Right hind leg of a walking toy. Datum: the crank pin's axis, x back and y up on the leg, z out from the toy's centre plane, in mm.

The crank pin is Ø4, from z 26.2 to 32.2, and circles at 3.5 radius, 90 rpm. The leg also slides on a fixed Ø5.4 guide pin, on a line from the crank pin 12.5 degrees forward of straight down; the distance between the pins runs from 11.5 to 18.5. The guide's boss on the body ends at z 27.3. The guide pin and its retaining tab are one piece, which the child pushes through the leg's slot into that boss once the leg is on. The tab is 7 wide and 17 long, 6.9 up from the pin's axis and 10 down, with its underside at z 29.4.

The foot's Ø5.4 split pin goes in from outside at (-3.8, -52.2). Its barbs need a ledge 8 mm behind the eye's face at z 37. The foot swings 15 degrees each way, stopped by two keys 44 degrees wide; at mid-swing they lie fore and aft, on a line that drops 10.8 degrees toward the back. A held foot puts 14 N on the crank pin. 200,000 a year.

This leg is a lever on two pins, so its bores and slot matter more than its outline. It is an ABS injection moulding, a shell of 1.9 mm open toward the body, which keeps it light and lets the core form its inside without a slide.

The guide slot is 5.7 mm wide, for 0.3 mm of play, and lets the pin travel from 10.6 to 19.4 mm, 0.9 mm past the stroke at each end. Its floor is 1.5 mm thick, from z 27.6 to 29.1, so it runs between the body's boss and the tab with 0.3 mm on each side. That tab alone keeps the leg on. An oval recess gives it room as the leg moves.

The crank pin's bore starts at Ø4.2 in a boss and widens outward. At the ankle, a Ø5.6 bore ends in a counterbore whose floor is the ledge for the barbs. Two notches of 74 degrees leave the 44-degree keys their 15 degrees each way.

The model, in CadQuery:

```python
"""Hind leg right, about the crank pin. It is the left leg mirrored, so outward is -Z here: the brief's z 26.5 to 37 is -26.5 to -37."""

import math
import cadquery as cq

DRAFT = 1.0
PLAY = 0.3  # running fits between mouldings, on the diameter
CRANK = (137, 58)
CRANK_THROW = 3.5
CRANK_ANGLE = 10  # the left pin; the right one stands opposite
GUIDE = (137, 43)  # the fixed pin on which each hind leg slides and rocks
CRANK_PIN_D = 4
LEG_Z = 26.5  # inner face of all four legs
ANKLE_Z, ANKLE_R, ANKLE_PIN_D, ANKLE_SEAT = 37, 6.3, 5.4, 8
ANKLE_SWING, ANKLE_KEY = 15, 22  # degrees each way, and half a stop key
ANKLE_NOTCH = {"front": 17.3, "hind": -10.8}  # the middle of that swing on the left legs
HIND_ANKLE = (-3.8, -52.2)
GUIDE_D, SLOT_FLOOR = 5.4, (27.6, 29.1)


def polar(r, degrees, about=(0, 0)):
    return about[0] + r * math.cos(math.radians(degrees)), about[1] + r * math.sin(math.radians(degrees))


def bearing_of(a, b):
    return math.degrees(math.atan2(b[1] - a[1], b[0] - a[0]))


def lean(depth, draft=DRAFT):
    return abs(depth) * math.tan(math.radians(draft))


def outline(points, inset=0.0, z=0.0):
    """A closed outline through corners (x, y) or (x, y, radius), moved in by inset, at the height z."""
    corners = [cq.Vector(p[0], p[1], z) for p in points]
    n = len(corners)
    hand = math.copysign(1, sum(corners[k - 1].cross(corners[k]).z for k in range(n)))
    ways = [(corners[(k + 1) % n] - corners[k]).normalized() for k in range(n)]
    inward = [cq.Vector(-w.y, w.x, 0) * hand for w in ways]
    corners = [c + (inward[k - 1] + inward[k]) * (inset / (1 + inward[k - 1].dot(inward[k]))) for k, c in enumerate(corners)]
    turns = [math.atan2(ways[k - 1].cross(ways[k]).z, ways[k - 1].dot(ways[k])) for k in range(n)]
    radii = [max(p[2] - inset * hand * math.copysign(1, t), 0.2) if len(p) > 2 else 0 for p, t in zip(points, turns)]
    legs = [r * math.tan(abs(t) / 2) for r, t in zip(radii, turns)]
    fits = [min(1, 0.96 * (corners[(k + 1) % n] - corners[k]).Length / (legs[k] + legs[(k + 1) % n] + 1e-9)) for k in range(n)]
    legs = [leg * min(fits[k - 1], fits[k]) for k, leg in enumerate(legs)]
    edges = []
    for k, c in enumerate(corners):
        if legs[k]:
            edges.append(cq.Edge.makeTangentArc(c - ways[k - 1] * legs[k], ways[k - 1], c + ways[k] * legs[k]))
        edges.append(cq.Edge.makeLine(c + ways[k] * legs[k], corners[(k + 1) % n] - ways[k] * legs[(k + 1) % n]))
    return cq.Wire.assembleEdges(edges)


def loft(points, levels, ruled=True):
    """The outline lofted through levels of (inset, z)."""
    return cq.Workplane(obj=cq.Solid.makeLoft([outline(points, *level) for level in levels], ruled))


def plate(points, z0, z1):
    return cq.Workplane("XY").add(outline(points, z=z0)).toPending().extrude(z1 - z0)


def drafted(points, z0, z1, inset=0.0, edge=0.0, draft=DRAFT):
    """The outline at z0, narrowing toward z1 by the draft; edge bevels the far rim."""
    top, way = inset + lean(z1 - z0, draft), math.copysign(1, z1 - z0)
    levels = [(inset, z0), (top, z1 - way * edge), (top + edge, z1)] if edge else [(inset, z0), (top, z1)]
    return loft(points, levels)


def crowned(points, z0, z1, crown, wall=0.0, steps=3):
    """A drafted body whose far rim rolls over by crown (in, down); with wall, the room inside it. The straight side rises in steps."""
    across, down = crown
    side = lean(z1 - down - z0, 1.5)
    start = z0 - bool(wall)
    levels = [(wall + side * k / steps, start + (z1 - down - start) * k / steps) for k in range(steps)]
    for t in (0, 20, 40, 60, 80):
        c, s = math.cos(math.radians(t)), math.sin(math.radians(t)) / math.sin(math.radians(80))
        levels.append((side + wall + max(across - wall, 0.4) * (1 - c) + 0.006 * t, z1 - down + (down - wall) * s))
    return loft(points, levels, ruled=bool(wall))


def box_outline(x0, x1, y0, y1, r=0):
    return [(x, y, r) if r else (x, y) for x, y in ((x0, y0), (x1, y0), (x1, y1), (x0, y1))]


def bar_outline(a, b, width, r=None):
    """A bar from a to b with round ends, or with corners of radius r."""
    way, half = bearing_of(a, b), width / 2
    return [(*polar(half * math.sqrt(2), way + turn, end), r or half) for end, turn in ((a, 135), (a, 225), (b, -45), (b, 45))]


def moved(points, by):
    return [(x + by[0], y + by[1], *rest) for x, y, *rest in points]


def turned(profile, at=(0, 0), angle=360):
    """A solid of revolution about Z through corners (r, z)."""
    return cq.Workplane("XZ").polyline(profile).close().revolve(angle, (0, 0, 0), (0, 1, 0)).translate((*at, 0))


def peg(at, d, z0, z1, draft=0.0, tip=0.0):
    """A round peg of diameter d at z0 that narrows toward z1 by the draft; tip is its lead-in."""
    r, way = d / 2 - lean(z1 - z0, draft), math.copysign(1, z1 - z0)
    end = [(r, z1 - way * tip), (r - tip, z1)] if tip else [(r, z1)]
    return turned([(0, z0), (d / 2, z0), *end, (0, z1)], at)


def sector(at, r, start, angle, z0, z1):
    return turned(box_outline(0, r, z0, z1), angle=angle).rotate((0, 0, 0), (0, 0, 1), start).translate((*at, 0))


CRANK_ANGLES = (CRANK_ANGLE, CRANK_ANGLE + 180)  # left, right
CRANK_PINS = [polar(CRANK_THROW, a, CRANK) for a in CRANK_ANGLES]
SLOT_ANGLES = [bearing_of(p, GUIDE) for p in CRANK_PINS]
LEG_WALL = 1.9
HIND_HEEL = [(-8.6, -1.5, 1), (-8.4, -6.3, 2.4), (-2.6, -6.3, 1), (-2.6, -1.5)]
THIGH = [(5, 4.6, 7), (-9.6, 2.6, 8), (-12.2, -8, 20), (-13.6, -31, 5), (1, -33.5, 5), (5, -22, 20), (10.8, -10, 9)]
KNEE_CUP = [(-12.4, -17.6), (-15.2, -20, 1), (-15.4, -34.6, 8.5), (1.6, -37.4, 8.5), (4.8, -23.4, 1), (3, -20.4)]
HIP_LOOP = [(-7.4, -1), (-1.9, 17.6, 4.5), (11.2, 17.2, 4.5), (9.6, -4)]
LOOP_RECESS, LOOP_WINDOW = [(-4.6, 0), (-0.1, 15.2, 2.5), (8.8, 14.8, 2.5), (7.4, -1)], [(-3.3, 3.4, 0.5), (-1, 10, 1), (7.4, 8.8, 1), (6.7, 2.4, 0.5)]
HIP_LOBE = [(8, 5, 1), (13.8, 2.4, 4), (13.8, -5.8, 4), (8, -8.6, 1)]
SHIN = [(-7, -33, 1), (-4, -41, 8), (-4.6, -51, 1), (3, -51, 1), (2.6, -43, 6), (5.6, -33, 1)]
SHIN_CUFF = [(-9.4, -33), (-5.9, -39.3, 0.6), (3.6, -34.6, 0.6), (3, -29)]
HOSE = [(3, -25.6), (7.6, -29.4, 6), (8.8, -36.4, 6), (5.4, -41, 4), (1.5, -43), (1.5, -40.4), (4.2, -39, 2), (6.3, -35.8, 3.6), (5.4, -30.6, 3.6), (2, -28.2)]


def ankle_skin(at, heel):
    return peg(at, 2 * ANKLE_R + 0.1, LEG_Z, ANKLE_Z, draft=DRAFT, tip=0.4).add(drafted(moved(heel, at), LEG_Z, LEG_Z + 8, edge=0.5))


def ankle_room(at, heel):
    """The counterbore for the barbs of the foot's split pin, and the heel's coring."""
    x, y = heel[1][:2]
    coring = moved(box_outline(x + 1.6, -4.6, y + 1.3, y + 3.2, 0.5), at)
    return peg(at, 9.4, LEG_Z - 1, ANKLE_Z - ANKLE_SEAT, draft=DRAFT).add(drafted(coring, LEG_Z - 1, LEG_Z + 6.4, draft=0.6))


def ankle_eye(at, middle):
    """The bore for the foot's pin, and the notches in which its keys meet their stops."""
    half = ANKLE_SWING + ANKLE_KEY
    r = ANKLE_PIN_D / 2 + 0.1
    eye = turned([(0, LEG_Z), (r, LEG_Z), (r, ANKLE_Z - ANKLE_SEAT), (r + 0.08, ANKLE_Z - 0.6), (r + 0.6, ANKLE_Z + 0.01), (0, ANKLE_Z + 0.01)], at)
    for turn in (0, 180):
        eye = eye.add(sector(at, ANKLE_R - 1.1, middle + turn - half, 2 * half, ANKLE_Z - 1.8, ANKLE_Z + 1))
    return eye


def thigh_slot(start, end, width):
    """Along the line from the crank pin through the guide pin."""
    return bar_outline(polar(start, SLOT_ANGLES[0]), polar(end, SLOT_ANGLES[0]), width)


def hind_leg_skin():
    hip_loop = (
        drafted(HIP_LOOP, LEG_Z, 30.8, edge=0.6)
        .cut(drafted(LOOP_RECESS, 32, 28.2))
        .cut(drafted(LOOP_WINDOW, 29, LEG_Z - 1))
    )
    return (
        crowned(THIGH, LEG_Z, 34.6, (3.4, 4.2))
        .union(
            drafted(KNEE_CUP, LEG_Z, 33.8, edge=0.6)
            .add(drafted(HIP_LOBE, LEG_Z, 29.6, edge=0.7))
            .add(drafted(SHIN_CUFF, LEG_Z, 33.2, edge=0.6))
        )
        .union(hip_loop)
        .union(crowned(SHIN, LEG_Z, 33, (2.2, 3)))
        .union(drafted(HOSE, LEG_Z, 29.8, edge=0.6))
        .union(drafted(bar_outline((2.6, -31), (6.4, -36.4), 1.2), LEG_Z, 28.6))
        .union(drafted(thigh_slot(9.6, 26, 13.8), 29, 36, edge=0.5))
        .union(drafted(thigh_slot(0, 4, 6.8), 29, 35.4, edge=0.5))
        .union(ankle_skin(HIND_ANKLE, HIND_HEEL))
        # The oval, with the guide slot in its floor, and the crank pin's bore
        .cut(drafted(thigh_slot(9.6, 26, 11.3), 36.1, SLOT_FLOOR[1]))
        .cut(plate(thigh_slot(10.6, 19.4, GUIDE_D + PLAY), SLOT_FLOOR[0] - 0.5, SLOT_FLOOR[1] + 1))
        .cut(turned([(0, LEG_Z - 1), (CRANK_PIN_D / 2 + 0.1, LEG_Z - 1), (CRANK_PIN_D / 2 + 0.25, 34.9), (CRANK_PIN_D / 2 + 0.55, 35.5), (0, 35.5)]))
        .cut(ankle_eye(HIND_ANKLE, ANKLE_NOTCH["hind"]))
    )


def hind_leg_room():
    shin_room = crowned(SHIN, LEG_Z, 33, (2.2, 3), LEG_WALL).cut(peg(HIND_ANKLE, 2 * ANKLE_R, 20, 40, draft=-0.6))
    return (
        crowned(THIGH, LEG_Z, 34.6, (3.4, 4.2), LEG_WALL, steps=1)
        .union(drafted(KNEE_CUP, LEG_Z - 1, 33.8 - LEG_WALL, inset=LEG_WALL), clean=False)
        .union(shin_room, clean=False)
        .union(ankle_room(HIND_ANKLE, HIND_HEEL), clean=False)
        .cut(drafted(thigh_slot(9.6, 26, 13.6), SLOT_FLOOR[0], 36, draft=-DRAFT), clean=False)
        .cut(peg((0, 0), 6.8, LEG_Z - 2, 36, draft=-DRAFT), clean=False)
    )


def make_hind_leg_left():
    """About the crank pin."""
    return hind_leg_skin().cut(hind_leg_room(), clean=False)


result = make_hind_leg_left().mirror("XY")
```
